In a toy robot's hip and launcher drives, the last gear must slip when a child blocks the mechanism. A sprung spider, fixed on the shaft, sits inside it. Axial sizes are from the gear's front face.

- Driving pinion: 10 teeth, module 0.5, 20°, shift +0.3; centres 12.5 mm; ratio 4:1.
- Spider hub: 7.6 mm across, 3.6 mm long. The gear turns on it.
- Four pawls, 90° apart, lie from 1.1 to 3.6 mm behind the front face. They are 7.1 mm in radius, with noses out to 7.8.
- Each nose has a 0.3 mm tip and flanks of 70° and 25°. Seen from the front, the 70° flank is on the clockwise side.
- The pawls must be bent only while slipping.
- Teeth must bear 0.25 N m, should the clutch jam.
- Two per robot; greased.

The gear is also the clutch's outer half, so no separate drum is needed. It has 40 teeth with a shift of −0.3, moulded in acetal.

A jammed clutch puts 0.25/0.010 = 25 N on a tooth. At 3.6 mm width that is 46 MPa. At half the width it would be 93 MPa, more than acetal bears.

Behind a 1 mm web is a pocket of 7.4 mm radius for the pawls, which have 0.3 mm of room all round. Twelve notches of matching shape reach 7.84 mm, so the noses rest in them unbent. At 30° spacing all four pawls drop in together. About 1.4 mm of rim is left between notch and tooth root.

The 7.76 mm bore turns freely on the hub. Teeth, pocket and notches draw the same way, from one half of the mould.

The model, in CadQuery:

```python
"""Clutch gear. Turns freely on the spider's hub; the pawls lie in its pocket."""

import math
import cadquery as cq


def polar(start, length, degrees):
    return start[0] + length * math.cos(math.radians(degrees)), start[1] + length * math.sin(math.radians(degrees))


MODULE = 0.5
CLUTCH_TEETH = 40
SHIFT = 0.3
BACKLASH = 0.1
OUTPUT_W = 3.6
PAWL_SPAN = 65
PAWL_BITE = 0.4
PAWL_FLANKS = (70, 25)
NOTCHES, NOTCH_R, SPIDER_HUB_D, CLUTCH_WEB = 12, 7.4, 7.6, 1


def tan(degrees):
    return math.tan(math.radians(degrees))


def teeth(count, shift):
    """Outline of an involute gear with a pressure angle of 20 degrees; a tooth lies on +x."""
    pressure = math.radians(20)
    pitch = MODULE * count / 2
    base, tip, root = pitch * math.cos(pressure), pitch + MODULE * (0.95 + shift), pitch - MODULE * (1.25 - shift)
    half = (MODULE * (math.pi / 2 + 2 * shift * math.tan(pressure)) - BACKLASH / 2) / (2 * pitch) + math.tan(pressure) - pressure

    def flank(r):
        roll = math.acos(min(base / r, 1))
        return math.degrees(half - math.tan(roll) + roll)

    radii = (root, (max(root, base) + tip) / 2, tip)
    outline = cq.Workplane("XY").moveTo(*polar((0, 0), root, -flank(root)))
    for k in range(count):
        at = 360 * k / count
        up, down = ([polar((0, 0), r, at + way * flank(r)) for r in radii] for way in (-1, 1))
        outline = (
            outline.threePointArc(up[1], up[2])
            .lineTo(*down[2])
            .threePointArc(down[1], down[0])
            .lineTo(*polar((0, 0), root, at + 360 / count - flank(root)))
        )
    return outline.close()


def detent(tip, root):
    """A pawl's nose or its notch on +x, from the radius of its tip back to that of its root."""
    steep, flat = ((tip - root) / tan(flank) for flank in PAWL_FLANKS)
    return [(root, -0.15 - steep), (tip, -0.15), (tip, 0.15), (root, 0.15 + flat)]


floor = cq.Workplane("XY", origin=(0, 0, -CLUTCH_WEB))
pocket = floor.circle(NOTCH_R).extrude(-OUTPUT_W)
notch = (
    cq.Workplane("XY", origin=(0, 0, -CLUTCH_WEB))
    .polyline([(x, y + math.copysign(0.03, y)) for x, y in detent(NOTCH_R + PAWL_BITE + 0.04, NOTCH_R - 0.3)])
    .close()
    .extrude(-OUTPUT_W)
)
for k in range(NOTCHES):
    pocket = pocket.union(notch.rotate((0, 0, 0), (0, 0, 1), PAWL_SPAN + 360 * k / NOTCHES))

result = (
    teeth(CLUTCH_TEETH, -SHIFT)
    .extrude(-OUTPUT_W)
    .cut(pocket)
    .faces(">Z")
    .workplane(origin=(0, 0, 0))
    .hole(SPIDER_HUB_D + 2 * 0.08)
)
```
